Researchers want to watch the electronics in a sealed box while their robot is under water. Design the clear front; each robot has two boxes, so twelve a year.

The box's aluminium rim is 556 × 372 outside with 63 mm corners, and its opening is 510 × 326. It has 24 M6 threads. Measured from its centre, eight stand at 65 mm pitch along each long side at ±178, and four at 78 mm pitch along each short side at ±270. A 2 mm rubber gasket lies under your part and a 3 mm metal bezel over it.

Normally the air inside is held 0.2 bar above the water, and a valve opens at 0.3. If someone forgets the air, 10 m of water press from outside with 1 bar. Expect knocks from the crane, and swings of 20 °C between sun and water.

Knocks rule out glass, and acrylic cracks more easily at screw holes, so the front is polycarbonate, milled from flat sheet.

The forgotten air sets the thickness. For a plate held at its edges the stress is about 0.5 × 0.1 MPa × 326² / 15² = 24 MPa, against a yield near 60. The valve's 0.3 bar gives only 7 MPa. So 15 mm it is.

The outline matches the rim, 556 × 372 with 63 mm corners, and there is no step or groove: the gasket seals on the flat face, and the bezel spreads the screws' load.

The 24 holes are 7 mm for M6. Polycarbonate grows more than aluminium, by about 0.25 mm at the outermost screws for 20 °C, and the 0.5 of play round each screw takes that up.

CAD program (CadQuery, mm):

```python
"""Window."""

import cadquery as cq

BOX_L = 520
BOX_H = 336
BOX_R = 45
BOX_RIM = 18
WINDOW_T = 15
WINDOW_SCREWS = [(65 * (k - 3.5), v) for k in range(8) for v in (-178, 178)] + [(u, 78 * (k - 1.5)) for k in range(4) for u in (-270, 270)]

thick = WINDOW_T
hole = 7

result = (
    cq.Workplane("XY")
    .rect(BOX_L + 2 * BOX_RIM, BOX_H + 2 * BOX_RIM)
    .extrude(thick)
    .edges("|Z")
    .fillet(BOX_R + BOX_RIM)
    # Through holes along z.
    .cut(cq.Workplane("XY").pushPoints(WINDOW_SCREWS).circle(hole / 2).extrude(thick))
)
```
